Each rear wheel of a towed basket turns on its own short pin, put in from outside by hand. Measure from the housing's outer face.

Outward of it sits the wheel's hub, 20 mm long with an 11 mm boss. Inward runs the housing, 28 mm long, which bears the pin only in its two end walls, each 4 mm thick. Both bores are 6.1 mm at their narrowest. The wheel must turn freely, and the pin must come out again when a wheel is worn. At the inner end there is 7 mm of room beyond the housing, open from below, for a standard DIN 6799 clip, size 5.

At a kerb the whole 167 N can come on one wheel. The floors are wet and gritty. We need 300,000 a year.

The load acts at the wheel's middle, 10.25 mm out from the housing. A 5.95 mm pin sees 167 × 10.25 / 20.7 = 83 MPa there, which plain C10C steel takes easily, so strength doesn't call for anything better. At 300,000 a year I cold head the pin from wire and roll in the groove, which wastes no metal, and zinc plate it against the wet.

The head is 11 mm across, like the hub's boss, and 2 thick. That is under twice the wire's diameter, which two blows can form.

From head to groove it measures 48.75 mm: 20 for the hub, 28 for the housing and 0.75 of float, so the wheel never binds. The groove is 5 mm in diameter and 0.75 wide, as the clip wants. A 2.5 mm tip beyond it backs the clip, with a chamfer to find the bores, and ends well inside the 7 mm of room.

The model, in FreeCAD:

```python
"""Axle. A headed pin through hub and housing, grooved for its clip.

Z = 0 is the head's underside, 20.5 mm outward of the housing's outer face when the float is shared evenly. The pin runs inward, toward -Z.
"""

import FreeCAD as App
import Part
from FreeCAD import Vector

WHEEL_W = 20
END_FLOAT = 0.25
HEAD_D = 11
HEAD_H = 2
HEAD_EDGE = 0.4
AXLE_D, AXLE_TIP = 5.95, 2.5
CLIP_BORE = 5
CLIP_GROOVE = 0.75
HOUSING_L = 28
AXLE_L = WHEEL_W + HOUSING_L + 3 * END_FLOAT
LEAD_IN = 0.5

head = Part.makeCylinder(HEAD_D / 2, HEAD_H)
rims = [e for e in head.Edges if isinstance(e.Curve, Part.Circle)]
head = head.makeFillet(HEAD_EDGE, rims)

pin = Part.makeCylinder(
    AXLE_D / 2, AXLE_L + CLIP_GROOVE + AXLE_TIP, Vector(0, 0, 0), Vector(0, 0, -1)
)
tip = [e for e in pin.Edges if e.BoundBox.ZMax < -AXLE_L]
pin = pin.makeChamfer(LEAD_IN, tip)

groove_base = Vector(0, 0, -AXLE_L - CLIP_GROOVE)
groove = Part.makeCylinder(AXLE_D, CLIP_GROOVE, groove_base).cut(
    Part.makeCylinder(CLIP_BORE / 2, CLIP_GROOVE, groove_base)
)

result = head.fuse(pin).cut(groove)
Part.show(result)
```
